Owners replace broken propeller blades themselves, and this is the piece they take off. It keeps two blades on a drone's rotor hub.

With z measured from the hub's plate:

- Hub plate: 21.6 × 8.6 mm with round ends. The cap must not stand out beyond it.
- A 5 mm block in the middle ends at z 1.2 and has a 1.1 mm pilot hole, 3.6 mm deep.
- Two pins, 2.4 mm in diameter, stand 6.5 mm either side of centre and end at z 2.6.
- Blade roots on the pins are 2.0 mm thick and need 0.1 mm free above and below. Each pulls its pin outward with about 10 N at top speed.
- The screw is 1.4 × 4 mm, with a head 2.7 mm wide and 1.16 mm high, which should not stick out.

Quantity: 1,200,000 a year.

If the cap clamped the blades they could not line up, and the rotor would shake. It therefore rests on the hub's block: a 5 mm spigot, 1 mm deep, lands there and sets the cap's underside at z 2.2, which gives the roots their 0.2 mm of total play.

The body follows the hub's outline and is 1.4 mm thick. Two pockets, 2.5 mm wide and 0.5 mm deep, take the pin ends, so the cap helps to hold the pins against the blades' pull. They also stop it from turning on its single screw.

The 3.4 mm counterbore goes through the full thickness of the body, so the head sits on the spigot's floor and ends 0.24 mm below the top. That also gives the thread 3 mm in the hub. The cap is an ABS moulding that parts at its underside. The top edge is rounded 0.4 mm.

CAD program (build123d, mm):

```python
"""Hub cap. The top of the hub's plate, z 0 in the brief, lies at z 18.4 here."""

import math
from build123d import *

WALL = 1.0
RIB_DRAFT = 0.6
CLEAR_D = 1.6
SINK_D = 3.0
HUB_R = 4.3
PIN_X = 6.5
PIN_D = 2.4
BLOCK_D = 5
CAP_Z = (20.6, 22)


def tan(degrees):
    return math.tan(math.radians(degrees))


def boss(x, y, d, root, tip, draft=RIB_DRAFT):
    """A drafted round that has its diameter at the tip."""
    plane = Plane((x, y, root), z_dir=(0, 0, tip - root))
    return Solid.make_cone(d / 2 + abs(tip - root) * tan(draft), d / 2, abs(tip - root), plane) if draft else Solid.make_cylinder(d / 2, abs(tip - root), plane)


def pin(x, y, d, z0, z1):
    return boss(x, y, d, z0, z1, draft=0)


low, high = CAP_Z
with BuildPart() as cap:
    with BuildSketch(Plane.XY.offset(low)):
        SlotCenterToCenter(2 * PIN_X, 2 * HUB_R)
    extrude(amount=high - low)
    fillet(cap.edges().group_by(Axis.Z)[-1], 0.4)
    add(pin(0, 0, BLOCK_D, low - WALL, low))
    with Locations((0, 0, high)):
        CounterBoreHole(CLEAR_D / 2, SINK_D / 2 + 0.2, high - low)
    add([pin(s * PIN_X, 0, PIN_D + 0.1, low, low + 0.5) for s in (1, -1)], mode=Mode.SUBTRACT)

result = cap.part
```
